Design the wall that carries eight electrical seals inside a vacuum flange. All heights are from the flange's air face, plus toward the air.

The flange offers a 38.1 mm seat down to -7.9 and a 35 mm bore from there to -11.5. The bore ends in a weld lip 0.8 thick, to be joined from the vacuum side. Each seal stands on a sleeve whose foot sits at +0.8, with a spigot 5.42 across and 2 long below it. Sleeve axes lie at (11.25, ±3.95) mm, repeated every quarter turn. Ceramic tails 3.6 across hang down to -5 on the same axes.

The sleeves are furnace brazed at about 830 °C before the welding, and those joints must not be reheated much. Load: 1 bar from the air side. Bakeout: 400 °C. Quantity: 600 a year.

A cup answers both demands: a flat floor for the brazes, and a long wall, thinned at its end, that keeps the weld away from them. I turn it from 304L, whose low carbon suits brazing and welding, then drill and ream the eight holes.

The floor is 2 mm thick with its top at +0.8. Holes of 5.5 leave 0.04 a side round the spigots for filler. Between neighbouring holes 2.4 mm of steel remains. Under 1 bar the ligaments see about 1.24 × 0.1 × (16.7/2)² × 7.9/2.4 = 28 MPa.

The body is 37.8 across and rests on the seat's step, so air pressure doesn't load the weld. Below the step the spigot is 34.9 outside and 33.4 inside, a lip of 0.75 that ends flush with the flange's. Heat from the weld must travel about 12 mm to the nearest braze. The hollow's corner has a 0.8 radius.

The part in OpenSCAD (millimetres):

```openscad
// Header.

$fn = 192;

FLANGE_T = 12.7;
FLOOR_DEPTH = 1.2;
SEAT_DEPTH = 7.9;  // step that carries the header
BORE_D = 35;
WELD_LIP = 0.8;
HEADER_D = 37.8;
HEADER_TOP = 0.8;
HEADER_R = 0.6;
HEADER_T = 2;
HEADER_PLAY = 0.1;
HEADER_HOLE = 5.5;
HOLLOW_R = 0.8;
HOLLOW_D = BORE_D - 2 * WELD_LIP;
FLOOR_Z = FLOOR_DEPTH - FLANGE_T;
PAIRS = 4;
WIRE_D = 1.3;
PITCH = 7.9;
BLADE_T = 0.8;
BLADE_OUT = 12.3;
WIRE_OUT = BLADE_OUT - (BLADE_T + WIRE_D) / 2;

lip = (BORE_D - HEADER_PLAY) / 2;
under = HEADER_TOP - HEADER_T;
eps = 0.01;

function arc(x, y, r, from, to, steps = 16) =
    [for (i = [0:steps]) let (a = from + (to - from) * i / steps) [x + r * cos(a), y + r * sin(a)]];

module section() {
    polygon(concat(
        [[0, HEADER_TOP], [0, under]],
        arc(HOLLOW_D / 2 - HOLLOW_R, under - HOLLOW_R, HOLLOW_R, 90, 0),
        [[HOLLOW_D / 2, FLOOR_Z], [lip, FLOOR_Z], [lip, -SEAT_DEPTH], [HEADER_D / 2, -SEAT_DEPTH]],
        arc(HEADER_D / 2 - HEADER_R, HEADER_TOP - HEADER_R, HEADER_R, 0, 90)
    ));
}

module header() {
    difference() {
        rotate_extrude() section();
        for (pair = [0:PAIRS - 1], side = [1, -1])
            rotate([0, 0, 360 / PAIRS * pair])
                translate([WIRE_OUT, side * PITCH / 2, under - eps])
                    cylinder(d = HEADER_HOLE, h = HEADER_T + 2 * eps);
    }
}

header();
```
